Requirements for the hood over a robot's forearm, 120 a year, seen by every customer:

- Datum: elbow axis x = 0, forearm's underside z = 0.
- It stands on an aluminium rim at z = 28, about 370 x 123 mm, rounded at the nose. M3 threads at x = -22.3, y = ±34 and x = 272.5, y = ±39.6.
- A sheet panel lies with its top at z = 187. It has M3 nuts at (24.5, ±31), (64, ±31) and (103.5, 0). Its plugs and lamp, between x = -22 and 98, stay reachable from above.
- The panel's leg, 26 mm wide, comes down at the rear, at x = -36.
- The tallest motor, 40 mm square at x = 124, reaches z = 168.
- A 20 mm spindle with a 36 mm collar moves up and down through the hood at x = 280. Keep fingers out.
- 5 to 40 °C. Flame rating V-0 if it can burn. No live load.

A curved hood with a lip, screw flutes and a ring round the spindle is one piece if moulded. ABS of grade V0 meets the flame rating. The tool is dear for 120 a year, but nothing has to be glued on or trimmed except one notch.

Walls are about 2.5 mm and the roof 3 mm, with rounded inside corners. The roof is flat at z = 190 over the panel and slopes down to the nose. The sides lean in by 1° or more and the rear wall by 0.8°, so the part leaves a two-part tool. The rear wall is moulded closed, which keeps the sides from warping; the 27 mm notch for the panel's leg is milled afterwards.

Flutes in the skin let a screwdriver reach the rim screws. The rear two place the hood. The front two stand in slots 4.4 mm long, since over 295 mm and 35 K the ABS grows 0.6 mm more than the aluminium. Round the spindle a lip narrows the hole to 43 mm, 3.5 mm off the collar. With the collar up, though, 11.5 mm is open round the spindle: a finger goes in, and the collar comes down on it. Even a lip that just passed the collar would leave 8 mm, so the hood alone does not keep fingers out. The robot must run only inside its machine's guard. The machine's designer is asked for gaps of at most 6 mm in that guard wherever a finger could reach the spindle through them, and for an interlock that keeps each door locked until the robot is at rest, and the robot at rest until the door is shut. One risk is left: the brake release button on the panel works with a door open too, and the spindle then sinks under its own weight, collar and all. The robot's manual must tell the user to hold the spindle up, with no finger near the hole, before pressing the button. The hood itself needs no change for this.

The model, in FreeCAD:

```python
"""Forearm cover."""

import math
import FreeCAD as App
import Part
from FreeCAD import Vector

UP = Vector(0, 0, 1)
CLEAR = {2.5: 2.9, 3: 3.4, 4: 4.5, 5: 5.5, 6: 6.6, 8: 9}


def polar(r, angle):
    return Vector(r * math.cos(math.radians(angle)), r * math.sin(math.radians(angle)), 0)


def grid(xs, ys, zs):
    return [(x, y, z) for z in zs for y in ys for x in xs]


def both(half, middle=0):
    return middle - half, middle + half


DRAFT_ANGLE = 1.05
DRAFT = math.tan(math.radians(DRAFT_ANGLE))
FORE_L = 280
FORE_RIM = [(-42.5, 24), (-30, 37), (-14, 47), (5, 54.5), (30, 59.5), (58, 61.3), (89, 60.5), (130, 58.3), (178, 55.2), (240, 50.6), (280, 46.5), (303.5, 40), (320.5, 23.3), (327, 0)]
FRAME_H = 28
NOTCH_X, NOTCH_W = -36, 27
COVER_TOP, COVER_WALL, COVER_ROOF, COVER_LIP = 190, 2.5, 3, 3
COVER_LIP_IN, COVER_FOOT_IN, COVER_EAVE_IN = 2.7, 4, 6.7  # behind the frame's rim
COVER_EAVE_Z = [180, 179, 177, 176, 175, 175, 174, 164, 148, 121, 104, 97, 93, 92]
COVER_BROW = [(-34.5, 20), (-24, 30), (-10, 39.3), (8, 46.2), (31, 50.8), (58, 52.5), (89, 51.7), (130, 48.8), (178, 44.3), (240, 36.8), (280, 29.5), (295, 23.7), (304.6, 13.3), (308, 0)]
COVER_BROW_Z = [184, 183, 181, 180, 179, 179, 178, 171, 160, 143, 133, 129, 127, 126]
COVER_BROW_BLEND = [(-0.4, -1.2), (0.9, 0.4)]  # its two edges, inward and up from the brow
COVER_BROW_COVE, COVER_COVE_R = [(1.95, -3.3), (2.9, -2.1)], COVER_WALL / 2  # the same inside, and the other inside corners
COVER_OVAL = [(-33, 19), (-22, 27.5), (-8, 36), (10, 41.5), (32, 45.3), (56, 46.6), (79, 43.3), (91, 38), (101.5, 30.3), (107, 23), (110.5, 16), (112.3, 10), (113.2, 5), (113.5, 0)]
COVER_BLEND_W, COVER_BLEND_SHIFT = 1.8, 1.2  # the blend round the flat top, which fades out toward the front
COVER_BLEND_DROP = [0.8] * 6 + [0.6, 0.4, 0.2] + [0.1] * 5
COVER_SEAMS = (6, 8)  # the points of each outline at which the roof's faces meet
COVER_SCREWS = grid([-22.3], both(34), [FRAME_H]) + grid([272.5], both(39.6), [FRAME_H])
COVER_SLOT_L = 4.4
COVER_FLUTE_R, COVER_FLUTE_WALL, COVER_FLUTE_FLARE = (3, 6.6), 2.2, 35
COVER_RING_D, COVER_RING_Z, COVER_RING_EDGE_R = (47, 52.5), (120, 146), 1.5
COVER_GUARD_D, COVER_GUARD_Z = 43, (142.5, 144.5)  # a lip in the ring narrows the gap round the collar
WINDOW_EDGE = [(-22.5, 13.5), (-11, 22.7), (2, 27.2), (80, 27.2), (93.5, 17), (98.3, 0)]
COVER_NOTCH_END = WINDOW_EDGE[0][0] + 1
PANEL_Z = COVER_TOP - COVER_ROOF
PANEL_SCREWS = grid((24.5, 64), both(31), [0]) + [(103.5, 0, 0)]


def rod(d, z0, z1, at):
    return [Part.makeCylinder(d / 2, z1 - z0, Vector(p[0], p[1], z0)) for p in at]


def slab(xs, ys, zs):
    return Part.makeBox(*(abs(b - a) for a, b in (xs, ys, zs)), Vector(min(xs), min(ys), min(zs)))


def mirrored(half):
    return [*half, *[(p[0], -p[1], *p[2:]) for p in half[::-1] if p[1]]]


def spline(points, start, end):
    curve = Part.BSplineCurve()
    curve.interpolate(Points=points, InitialTangent=start, FinalTangent=end)
    return curve.toShape()


def directions(points):
    """The directions of a smooth curve at the points it runs through."""
    curve = Part.BSplineCurve()
    curve.interpolate(Points=points)
    edge = curve.toShape()
    return [edge.tangentAt(knot) for knot in curve.getKnots()]


def moved_in(points, inset):
    """The points of one of the forearm's outlines, moved inward."""
    ways = directions([Vector(x, y, 0) for x, y in mirrored(points)])
    inner = [(x + way.y * inset, y and y - way.x * inset) for (x, y), way in zip(points, ways)]
    return [(points[0][0] + 0.8 * inset, points[0][1] - 0.55 * inset), *inner[1:]]


def belt_line(points, heights):
    """A closed line round the forearm through one half's points, flat across the rear."""
    heights = heights if isinstance(heights, list) else [heights] * len(points)
    spots = [Vector(*p) for p in mirrored([(*p, z) for p, z in zip(points, heights)])]
    ways, last = directions(spots), len(spots) - 1
    ends = [0, *COVER_SEAMS, *[last - k for k in COVER_SEAMS[::-1]], last]
    edges = [spline(spots[a:b + 1], ways[a], ways[b]) for a, b in zip(ends, ends[1:])]
    return Part.Wire([*edges, Part.LineSegment(spots[-1], spots[0]).toShape()])


def cover_body(wall):
    """Foot, eave, brow and the flat oval, the last two with blends; with a wall, the room inside."""
    drop = COVER_ROOF if wall else 0
    lines = [(moved_in(FORE_RIM, COVER_FOOT_IN + wall), FRAME_H - drop),
             (moved_in(FORE_RIM, COVER_EAVE_IN + wall), [z - drop / 2 for z in COVER_EAVE_Z])]
    if wall:
        lines += [(moved_in(COVER_BROW, inset), [z + rise for z in COVER_BROW_Z]) for inset, rise in COVER_BROW_COVE]
        lines += [(moved_in(COVER_OVAL, wall / 2), COVER_TOP - drop)]
    else:
        lines += [(moved_in(COVER_BROW, inset), [z + rise for z in COVER_BROW_Z]) for inset, rise in COVER_BROW_BLEND]
        lines += [(COVER_OVAL, [COVER_TOP - z for z in COVER_BLEND_DROP]),
                  ([(x + COVER_BLEND_SHIFT, y) for x, y in moved_in(COVER_OVAL, COVER_BLEND_W)], COVER_TOP)]
    return Part.makeLoft([belt_line(points, heights) for points, heights in lines], True, True)


def screw_flutes(wall=0):
    """Upright flutes over the cover's screws; they flare out into the skin, and widen upward."""
    flutes = []
    flare = math.radians(COVER_FLUTE_FLARE)
    for x, y, _ in COVER_SCREWS:
        way = math.copysign(90 if x > 0 else 125, y)
        sections = []
        for z, r in zip((0, COVER_TOP + 1), COVER_FLUTE_R):
            r += wall
            middle = Vector(x, y, z)
            apex = middle - polar(r / math.sin(flare), way)
            near = [apex + polar(r / math.tan(flare), side) for side in both(COVER_FLUTE_FLARE, way)]
            far = [apex + polar(40, side) for side in both(COVER_FLUTE_FLARE, way)]
            arc = Part.Arc(near[1], middle - polar(r, way), near[0]).toShape()
            sections.append(Part.Wire([arc, *Part.makePolygon([near[0], *far, near[1]]).Edges]))
        flutes.append(Part.makeLoft(sections, True, True))
    return Part.makeCompound(flutes)


def cover_room():
    room = cover_body(COVER_WALL)
    # the rear wall's upright corners, then the rim of the ceiling
    room = room.makeFillet(COVER_WALL, [e for e in room.Edges if e.CenterOfMass.x < -30 and e.Length > 100])
    room = room.makeFillet(COVER_COVE_R, max(room.Faces, key=lambda f: f.CenterOfMass.z).Edges)
    flutes = screw_flutes(COVER_FLUTE_WALL)
    flute_edges = Part.makeCompound(flutes.Edges)
    room = room.cut(flutes)
    corners = []  # where the flutes meet the walls and the roof
    for e in room.Edges:
        middle = e.valueAt((e.FirstParameter + e.LastParameter) / 2)
        spot = Part.Vertex(middle)
        if middle.z > FRAME_H and spot.distToShape(flutes)[0] < 0.01 < spot.distToShape(flute_edges)[0]:
            corners.append(e)
    return room.makeFillet(COVER_COVE_R, corners)


def cover_outside():
    low, high = COVER_RING_Z
    ring = Part.makeCone(COVER_RING_D[1] / 2 + DRAFT * (high - low), COVER_RING_D[1] / 2, high - low, Vector(FORE_L, 0, low))
    ring = ring.makeFillet(COVER_RING_EDGE_R, [e for e in ring.Edges if e.CenterOfMass.z > high - 1])
    lip = Part.Face(belt_line(moved_in(FORE_RIM, COVER_LIP_IN), FRAME_H)).extrude(UP * COVER_LIP)
    skin = cover_body(0).cut(screw_flutes())
    skin = skin.fuse(lip).removeSplitter()
    skin = skin.fuse(ring).removeSplitter()
    return skin.cut(rod(COVER_RING_D[0], COVER_GUARD_Z[1], high, [(FORE_L, 0)]))


def window():
    """Window over the user panel."""
    points = [Vector(x, y, PANEL_Z - 1) for x, y in WINDOW_EDGE]
    half = [Part.Arc(*points[:3]).toShape(),
            Part.LineSegment(*points[2:4]).toShape(),
            spline(points[3:], Vector(1, 0, 0), Vector(0, -1, 0))]
    other = [e.mirror(Vector(0, 0, 0), Vector(0, 1, 0)) for e in half[::-1]]
    x, y, z = points[0]
    rear = Part.LineSegment(Vector(x, -y, z), points[0]).toShape()
    outline = Part.Wire([*half, *other, rear])
    return Part.Face(outline).extrude(UP * (COVER_ROOF + 2))


def screw_slot(x, y):
    r, z = CLEAR[3] / 2, FRAME_H - 1
    half = COVER_SLOT_L / 2 - r
    a, b = Vector(x - half, y - r, z), Vector(x + half, y - r, z)
    c, d = Vector(x + half, y + r, z), Vector(x - half, y + r, z)
    outline = Part.Wire([Part.LineSegment(a, b).toShape(),
                         Part.Arc(b, Vector(x + half + r, y, z), c).toShape(),
                         Part.LineSegment(c, d).toShape(),
                         Part.Arc(d, Vector(x - half - r, y, z), a).toShape()])
    return Part.Face(outline).extrude(UP * (COVER_LIP + 2))


def cover_ways():
    """The openings that the mould's core forms."""
    low, high = COVER_RING_Z[0], COVER_GUARD_Z[0]
    ways = rod(COVER_GUARD_D, *COVER_GUARD_Z, [(FORE_L, 0)])
    ways.append(Part.makeCone(COVER_RING_D[0] / 2 + DRAFT * (high - low), COVER_RING_D[0] / 2, high - low, Vector(FORE_L, 0, low)))
    ways.append(window())
    # the rear screws place the cover, the front ones stand in slots
    ways += rod(CLEAR[3], FRAME_H - 1, FRAME_H + COVER_LIP + 1, COVER_SCREWS[:2])
    ways += [screw_slot(x, y) for x, y, _ in COVER_SCREWS[2:]]
    ways += rod(CLEAR[3], PANEL_Z - 1, COVER_TOP + 1, PANEL_SCREWS)
    return ways


def cover_moulding():
    """It leaves the mould with its rear wall closed, which keeps the sides from warping."""
    return cover_outside().cut(cover_room()).cut(cover_ways())


cover = cover_moulding()
cover = cover.cut(slab((2 * NOTCH_X, COVER_NOTCH_END), both(NOTCH_W / 2), (FRAME_H, COVER_TOP)))  # milled, for the panel's leg

result = cover
Part.show(result)
```
